Under our robot vacuum the chassis floor lies 11.5 mm above the ground, too high to pick up dirt well. Design the piece that brings the air inlet lower.

Datum: ground under the robot's centre; y rearward, z up; forward travel is toward -y. The chassis underside is flat at z 11.5. It has a slot through its 3 mm floor, x ±41.4, y -28.2 to -18.2, which leads to the air channel, and holes for 2.9 mm screws at (±51,-26). Ahead, the battery door ends at y -42; to the sides keep within x ±80.

A separate soft lip has to be held here. Its blade, 1.8 mm thick, runs along y -15 between x ±43.6, then forward at both ends to y -30. Its foot is 4 mm wide and 1 mm thick, and lies against the chassis.

Air flow is 5 l/s, and should pass at 8 m/s or more to carry grit. The robot crosses sills of 14 mm, scraping over them. 60,000 a year.

At 5 l/s and 8 m/s the throat may have 625 mm² at most. The throat takes the slot's whole width but for its own walls, and narrows to about 79 x 7.4 mm, or 590 mm², which gives 8.5 m/s. Its front edge is bevelled by 2.5 mm, so that air and crumbs turn in easily.

The piece is a skid that reaches down to z 7.5. Ramps at front and rear, of about 28 and 41 degrees, let it ride over sills. ABS takes the scraping and is moulded in one shot; hollows in the top of both ends thin them to 1.8 mm, which keeps them from sinking. The bars ahead of the throat and behind the lip stay solid, up to about 4 mm thick, and may sink slightly, out of sight under the robot.

A low spigot enters the chassis slot with 0.2 mm of play and places the mouth. The lip's foot lies in a groove 1 mm deep in the top face, and its blade hangs through a 2 mm slot. The chassis shuts it in, so it needs no glue. Both screw heads are sunk 2.4 mm, clear of the ground.

The model, in CadQuery:

```python
"""Suction mouth. A skid that brings the mouth near the floor; its ramps ride over thresholds."""

import cadquery as cq

DRAFT = 0.6  # degrees, on the spigot and the screw heads' pockets
SCREW_CLEAR = 3.3
UNDER_Z = 11.5
FLOOR_Z = 14.5
HEAD_D, HEAD_H = 6.2, 2.4  # pockets that sink the screw heads
MOUTH_W, MOUTH_Y, MOUTH_SCREWS, LIP_Y = 80, (-27, -19), [(51, -26), (-51, -26)], -15
MOUTH_Z, MOUTH_RAMP, BELL = 7.5, (-38, -7), 2.5
CHEEK_X = 43.6
CHEEK_Y = -30
SIDES = (1, -1)  # left, right


def block(width, y0, y1, z0, z1, radius=0, angle=DRAFT):
    """A drafted block, centred in x; it narrows from z0 to z1."""
    plan = cq.Sketch().rect(width, y1 - y0)
    if radius:
        plan = plan.vertices().fillet(radius).reset()
    return (
        cq.Workplane("XY", origin=(0, (y0 + y1) / 2, z0))
        .placeSketch(plan)
        .extrude(z1 - z0, taper=angle)
    )


def mouth_funnel():
    """The throat, with a bell mouth at its front edge."""
    half, (front, rear) = MOUTH_W / 2 + 0.3, MOUTH_Y
    section = [
        (front - BELL, MOUTH_Z),
        (rear, MOUTH_Z),
        (rear - 0.5, FLOOR_Z),
        (front + 0.1, FLOOR_Z),
        (front, MOUTH_Z + BELL),
    ]
    return (
        cq.Workplane("YZ")
        .polyline(section)
        .close()
        .extrude(half + 1, both=True)
        .intersect(block(2 * half, front - BELL - 1, rear + 2, MOUTH_Z, FLOOR_Z, angle=5))
    )


def lip(width, z0, z1):
    """The lip behind the mouth, and its two cheeks."""
    x, w = CHEEK_X, width / 2
    left = [(x - w, LIP_Y - w), (x - w, CHEEK_Y - w), (x + w, CHEEK_Y - w), (x + w, LIP_Y + w)]
    right = [(-px, py) for px, py in reversed(left)]
    return cq.Workplane("XY", origin=(0, 0, z0)).polyline(left + right).close().extrude(z1 - z0)


half, (front, rear) = MOUTH_SCREWS[0][0] + 5, MOUTH_RAMP
skid = [
    (front, UNDER_Z),
    (front, UNDER_Z - 0.5),
    (MOUTH_Y[0] - BELL - 2, MOUTH_Z),
    (LIP_Y + 4, MOUTH_Z),
    (rear, UNDER_Z - 0.5),
    (rear, UNDER_Z),
]
mouth = (
    cq.Workplane("YZ")
    .polyline(skid)
    .close()
    .extrude(half + 1, both=True)
    .intersect(block(2 * half, front - 0.5, rear + 0.5, UNDER_Z, MOUTH_Z, radius=5, angle=3))
)

# pockets beside the cheeks, clear of the screw bosses
x0, x1 = CHEEK_X + 3.7, half - 2
y0, y1 = MOUTH_Y[0] - 1.5, LIP_Y + 3.5
pocket_z = MOUTH_Z + 1.8
bosses = (
    cq.Workplane("XY", origin=(0, 0, pocket_z))
    .pushPoints(MOUTH_SCREWS)
    .circle(HEAD_D / 2 + 1.6)
    .extrude(UNDER_Z - pocket_z)
)
pockets = (
    cq.Workplane("XY", origin=(0, 0, pocket_z))
    .pushPoints([(side * (x0 + x1) / 2, (y0 + y1) / 2) for side in SIDES])
    .rect(x1 - x0, y1 - y0)
    .extrude(UNDER_Z - pocket_z)
    .edges("|Z")
    .fillet(1)
    .cut(bosses)
)
mouth = mouth.cut(pockets)

# spigot in the chassis
mouth = mouth.union(
    block(MOUTH_W + 2.4, MOUTH_Y[0] - 1, MOUTH_Y[1] + 0.6, UNDER_Z, FLOOR_Z, radius=2)
)

mouth = mouth.cut(mouth_funnel())
mouth = mouth.cut(lip(4.2, UNDER_Z - 1, UNDER_Z))
mouth = mouth.cut(lip(2, MOUTH_Z, UNDER_Z))

screws = cq.Workplane("XY", origin=(0, 0, MOUTH_Z)).pushPoints(MOUTH_SCREWS)
mouth = mouth.cut(screws.circle(HEAD_D / 2).extrude(HEAD_H, taper=DRAFT))
mouth = mouth.cut(screws.circle(SCREW_CLEAR / 2).extrude(UNDER_Z - MOUTH_Z))

result = mouth
```
